This is the rotating core of a mirror mast that turns once a second on a robot vehicle, with a laser beam rising along its axis. Taking the upper bearing's top face as zero, the two bearings of 40 mm bore and 7 mm width span 0 to -40, and the housing's floor is at -48. A fixed cover, 1.5 mm thick with a 48 mm hole, lies on the upper bearing. An 8 mm thick gear with a 40 mm bore has its underside at +10 and holes for M3 screws at 25 mm radius, at 45, 135, 225 and 330°. The mast tube, 40 mm outside and bored 36.4 mm for 26 mm, has its foot at +18 and M3 screws 13 mm above it, at 60, 180 and 315°. Someone may push the mast sideways with 20 N, 347 mm up. One a year is enough.

Bearings, gear and mast must share one axis, so a single turned piece locates all three. Both bearing seats are cut in one chucking. The material is aluminium, since the push makes only 20 x 0.347 = 6.9 N m.

A 43.5 mm shoulder rests on the upper bearing's inner ring and passes the cover's hole with 2.25 mm to spare all round. Below the lower bearing, a groove 38.5 mm across takes a snap ring, and the end at -45 stays 3 mm off the housing's floor.

The 58 mm flange carries the gear and has its four M3 threads. Above it, a pilot of 39.95 mm centres the gear and ends level with it, at +18, where the mast's foot lands. A spigot of 36.36 mm, 25 mm long, fills the mast's bore with 0.04 mm of play and doesn't touch bottom. The 20 mm bore lets the beam through and leaves 8 mm of wall for the mast's screws.

The model, in FreeCAD:

```python
"""Spindle. The shoulder on the upper bearing lies on z = 0."""

import math
import FreeCAD as App
import Part
from FreeCAD import Vector

EDGE = 0.5  # lead-in chamfer


def polar(radius, degrees):
    return radius * math.cos(math.radians(degrees)), radius * math.sin(math.radians(degrees))


SCANNER_TOP = 231
MAST_D = 40
MAST_SEAT_D = 36.4
SCAN_GEAR_W = 8
SCAN_GEAR_Z = 247
MAST_Z = SCAN_GEAR_Z + SCAN_GEAR_W
RACE_D = 40
RACE_SPAN = 40
HOUSING_FLANGE_T = 6
HOUSING_TOP = SCANNER_TOP + HOUSING_FLANGE_T
SPINDLE_TAIL, SPINDLE_BORE, SHOULDER_D, SPINDLE_FLANGE_D, SPINDLE_FLANGE_T, SPIGOT_L = 5, 20, 43.5, 58, 5, 25
SNAP_GROOVE_D = 38.5
SNAP_GROOVE_W = 1.6
GEAR_SCREWS, MAST_SCREWS, MAST_SCREW_UP = [polar(25, a) for a in (45, 135, 225, 330)], (60, 180, 315), 13


def section(*points):
    """Half the section of a round piece, from (diameter, z)."""
    corners = [Vector(d / 2, 0, z) for d, z in points]
    return Part.Face(Part.makePolygon(corners + corners[:1]))


SPIGOT_D = MAST_SEAT_D - 0.04
SPINDLE_FLANGE, SPINDLE_SEAT = SCAN_GEAR_Z - HOUSING_TOP, MAST_Z - HOUSING_TOP

low, under, top = -RACE_SPAN - SPINDLE_TAIL, SPINDLE_FLANGE - SPINDLE_FLANGE_T, SPINDLE_SEAT + SPIGOT_L
pilot, spigot = MAST_D - 0.05, SPIGOT_D
half = section(
    (SPINDLE_BORE, low),
    (RACE_D - 2 * EDGE, low), (RACE_D, low + EDGE),
    (RACE_D, -RACE_SPAN - SNAP_GROOVE_W), (SNAP_GROOVE_D, -RACE_SPAN - SNAP_GROOVE_W),
    (SNAP_GROOVE_D, -RACE_SPAN), (RACE_D, -RACE_SPAN),
    (RACE_D, 0), (SHOULDER_D, 0),
    (SHOULDER_D, under), (SPINDLE_FLANGE_D, under),
    (SPINDLE_FLANGE_D, SPINDLE_FLANGE), (pilot, SPINDLE_FLANGE),
    (pilot, SPINDLE_SEAT - EDGE), (pilot - 2 * EDGE, SPINDLE_SEAT),
    (spigot, SPINDLE_SEAT),
    (spigot, top - EDGE), (spigot - 2 * EDGE, top),
    (SPINDLE_BORE, top),
)
spindle = half.revolve(Vector(0, 0, 0), Vector(0, 0, 1), 360)

holes = [Part.makeCylinder(1.5, SPINDLE_FLANGE_T, Vector(x, y, under)) for x, y in GEAR_SCREWS]
holes += [Part.makeCylinder(1.5, spigot / 2, Vector(0, 0, SPINDLE_SEAT + MAST_SCREW_UP), Vector(*polar(1, a), 0))
          for a in MAST_SCREWS]
for hole in holes:
    spindle = spindle.cut(hole)

result = spindle
Part.show(result)
```
